Whether a pneumatic valve is open must be readable from every side, so a cap on the actuator's shaft carries four clip-on flags at 90 degrees: a yellow pair in line with the shaft's slot and a black pair across it. From the housing's top face, the 14 mm shaft rises 20 mm and ends in a slot 4 mm wide and deep, with an M6 hole for a screw with a 10.5 mm head; a washer and circlip, 22 mm wide, reach 3.6 mm, and nothing may stand above 49 mm. Each flag is 8 mm wide, its back 17.4 mm from the axis at the foot and leaning in 0.7 degrees, and it grips 19.5 mm of height between 0.6 mm barbs, 15.25 mm from the axis below and 13.35 mm above; the 3,000 caps a year work in damp rooms and must come off for a spanner.

A hollow cap that turns with the shaft shows its flags all round. I injection mould it in ABS, which does not rust, with 2 mm walls and 0.7 degrees of draft. 

The roof rests on the shaft's end, which holds the skirt 2 mm clear of the housing. Keys 3.8 mm wide reach 3 mm into the slot, so the cap cannot slip round. They are hollowed to walls of 1.15 mm, to avoid a thick lump under the roof. Fitted half a turn round, the cap still reads correctly, because opposite flags match. One screw through a 6.6 mm hole lets the fitter take it off.

Each flag lies in a seat 8.1 mm wide and 1.1 mm deep. That would thin the round skirt to 0.9 mm, so a flat behind it restores 2.1 mm and gives the lower barb a straight edge to catch. The upper barb drops into a groove in the roof.

CAD program (build123d, mm):

```python
"""Indicator. z = 0 is the skirt's lower edge, 2 mm above the housing's top face."""

import math
from build123d import *

STEM_D = 14
SLOT = 4
KNOB_R = 18.5
KNOB_H = 20
KNOB_WALL = 2
KNOB_DRAFT = 0.7
KNOB_BOSS_D, KNOB_BOSS_H = 14, 0.4
FLAG_W = 8
FLAG_X = 17.4
FLAG_SUNK = 0.5
FLAG_BARB = 0.6
FLAG_CATCH = (15.3, 13.4)
UP = (Align.CENTER, Align.CENTER, Align.MIN)


def lean(degrees):
    return math.tan(math.radians(degrees))


roof, skirt = KNOB_H - KNOB_WALL, KNOB_R - KNOB_WALL
with BuildPart() as knob:
    with BuildSketch():
        Circle(KNOB_R)
    extrude(amount=KNOB_H, taper=KNOB_DRAFT)
    fillet(knob.edges().sort_by(Axis.Z)[-1], 1.5)
    Cone(skirt, skirt - roof * lean(KNOB_DRAFT), roof, align=UP, mode=Mode.SUBTRACT)
    fillet(knob.edges().filter_by_position(Axis.Z, roof - 0.01, roof + 0.01), 0.8)
    with BuildSketch():  # a flat behind each flag, where its lower barb catches
        with PolarLocations(FLAG_CATCH[0] + 0.8, 4, 45):
            Rectangle(1.6, FLAG_W + 1.5)
    extrude(amount=roof + 0.5, taper=-KNOB_DRAFT)
    with Locations((0, 0, KNOB_H)):
        Cylinder(KNOB_BOSS_D / 2, KNOB_BOSS_H, align=UP)
    with BuildSketch(Plane.XY.offset(roof)):  # a collar round the shaft, and two keys in its slot
        Circle(STEM_D / 2 + 1.3)
        Circle(STEM_D / 2 + 0.1, mode=Mode.SUBTRACT)
        Rectangle(STEM_D + 1, SLOT - 0.2, rotation=-45)
        Rectangle(STEM_D, 1.5, rotation=-45, mode=Mode.SUBTRACT)
        Circle(3.3, mode=Mode.SUBTRACT)
    extrude(amount=-3)
    Hole(3.3)
    with BuildSketch():  # seats of the four flags
        with PolarLocations(FLAG_X + 2, 4, 45):
            Rectangle(4, FLAG_W + 0.1)
    extrude(amount=KNOB_H, taper=-KNOB_DRAFT, mode=Mode.SUBTRACT)
    with PolarLocations(0, 4, 45):
        with Locations((FLAG_CATCH[1] + 2, 0, KNOB_H)):
            Box(10, FLAG_W + 0.6, 2 * FLAG_SUNK, mode=Mode.SUBTRACT)
        with Locations((FLAG_CATCH[1] - 1, 0, KNOB_H)):
            Box(2, FLAG_W + 0.6, 2 * (FLAG_SUNK + FLAG_BARB + 0.1), mode=Mode.SUBTRACT)

result = knob.part
```
